Under a printer's sliding bed hang two plates, 10 mm apart, which hold a belt clamp between them and pass the drive's pull of up to 70 N to the bed, half each. The datum is the bed's underside at its centre. The belt line is 20.9 mm down; the clamp's M3 screws are 16 mm apart and 14.9 mm down; the bed is 6 mm thick and has an M4 hole over each plate, 8 mm to the side of the centre, with 9 x 6 mm slots 12.5 mm ahead of and behind it. One plate must also press a limit switch, whose lever lies 45.3 to 48.9 mm down, when a point 9 mm behind the centre reaches it. The floor is 50 mm down, and fixed parts come within 20 mm of the centre, front and rear, at the ends of travel. Both plates are to be the same piece, 200 a year.

Each plate stands along the belt, so its 35 N acts in the plane of the board. That suits 6 mm MDF, routed in one set-up.

Two tenons, 25 mm apart, take the pull into the bed, and an M4 screw in the T-slot between them holds the plate up. The body is 38 mm long, which leaves at least 1 mm at each end of travel. Two 3.4 mm holes take the clamp's screws.

Below the clamp the plate narrows to a toe 10 mm wide. The toe's rear face is 9 mm behind the centre, where the switch must trip. It reaches 48 mm down, so it overlaps the lever by 2.7 mm and clears the floor by 2 mm. The front edge slopes down to the toe and leaves no thin neck. Only one toe works the switch, but a common shape saves a second cutting file.

The model, in FreeCAD:

```python
"""Belt anchor. Its toe works the limit switch on the floor.
x runs to the rear from the bed's centre, and y upward: the bed's underside is at y = 70, the floor at y = 20."""

import FreeCAD as App
import Part
from FreeCAD import Vector

SIDES = (-1, 1)
T = 6
RELIEF_R, RELIEF_IN = 1.1, 0.7  # corner reliefs for the 2 mm router bit
TENON = 9
TENON_AT = 12.5
TEE_WIDTH, TEE_DEPTH, TEE_NUT_AT = 4.2, 15, 5.5
M3_HOLE = 3.4
NUTS = {2: (4, 1.6), 3: (5.5, 2.4), 4: (7, 3.2), 5: (8, 4.7), 8: (13, 6.8)}  # ISO 4032: across flats, height
PULLEY_R = 6.1
BELT_T = 1
BED_Z = 76
ANCHOR_L = 38
ANCHOR_KNEE_Z = 46
ANCHOR_TOE_Y = 9
ANCHOR_TOE = 10
ANCHOR_TOE_Z = 22
Y_MOTOR_Z = 42.5
Y_BELT_Z = Y_MOTOR_Z + PULLEY_R + BELT_T / 2
CLAMP_SCREWS = 16
CLAMP_SCREW_AT = 6


def outline(*points):
    """A plate with its corners at the points."""
    corners = [Vector(x, y, 0) for x, y in points]
    return Part.Face(Part.makePolygon(corners + corners[:1])).extrude(Vector(0, 0, T))


def holes(plate, d, *places):
    for x, y in places:
        pin = Part.makeCylinder(d / 2, T, Vector(x, y, 0))
        # the seam points up, where reliefs are open
        plate = plate.cut(pin.rotated(Vector(x, y, 0), Vector(0, 0, 1), 90))
    return plate


def tenon(plate, length, *places, height=T):
    """A tenon on an edge, with relieved roots."""
    plate = plate.multiFuse([Part.makeBox(length, height, T, Vector(x - length / 2, y, 0)) for x, y in places])
    return holes(plate.removeSplitter(), 2 * RELIEF_R,
                 *[(x + s * (length / 2 + RELIEF_IN), y + RELIEF_IN) for x, y in places for s in SIDES])


def tee_slot(plate, x, y):
    """The way of an M4 screw into an edge, and the pocket of its nut."""
    flats, height = (v + 0.2 for v in NUTS[4])
    depth = height + RELIEF_R
    plate = plate.cut(Part.makeBox(TEE_WIDTH, 2 * TEE_DEPTH, T, Vector(x - TEE_WIDTH / 2, y - TEE_DEPTH, 0)))
    plate = plate.cut(Part.makeBox(flats, depth, T, Vector(x - flats / 2, y - TEE_NUT_AT - depth, 0)))
    return holes(plate, 2 * RELIEF_R, *[(x + s * flats / 2, y - TEE_NUT_AT - RELIEF_R) for s in SIDES])


def edge_joint(plate, x, y):
    """The usual joint on the plate that butts: a T-slot between two tenons."""
    plate = tenon(plate, TENON, (x - TENON_AT, y), (x + TENON_AT, y))
    return tee_slot(plate, x, y)


half, top, instep = ANCHOR_L / 2, BED_Z - T, ANCHOR_TOE_Z + ANCHOR_TOE
anchor = outline((-half, top), (-half, ANCHOR_KNEE_Z), (ANCHOR_TOE_Y - ANCHOR_TOE, ANCHOR_TOE_Z), (ANCHOR_TOE_Y, ANCHOR_TOE_Z),
                 (ANCHOR_TOE_Y, instep), (half, instep + half - ANCHOR_TOE_Y), (half, top))
anchor = edge_joint(anchor, 0, top)
anchor = holes(anchor, M3_HOLE, *[(s * CLAMP_SCREWS / 2, Y_BELT_Z + CLAMP_SCREW_AT) for s in SIDES])

result = anchor.removeSplitter()
Part.show(result)
```
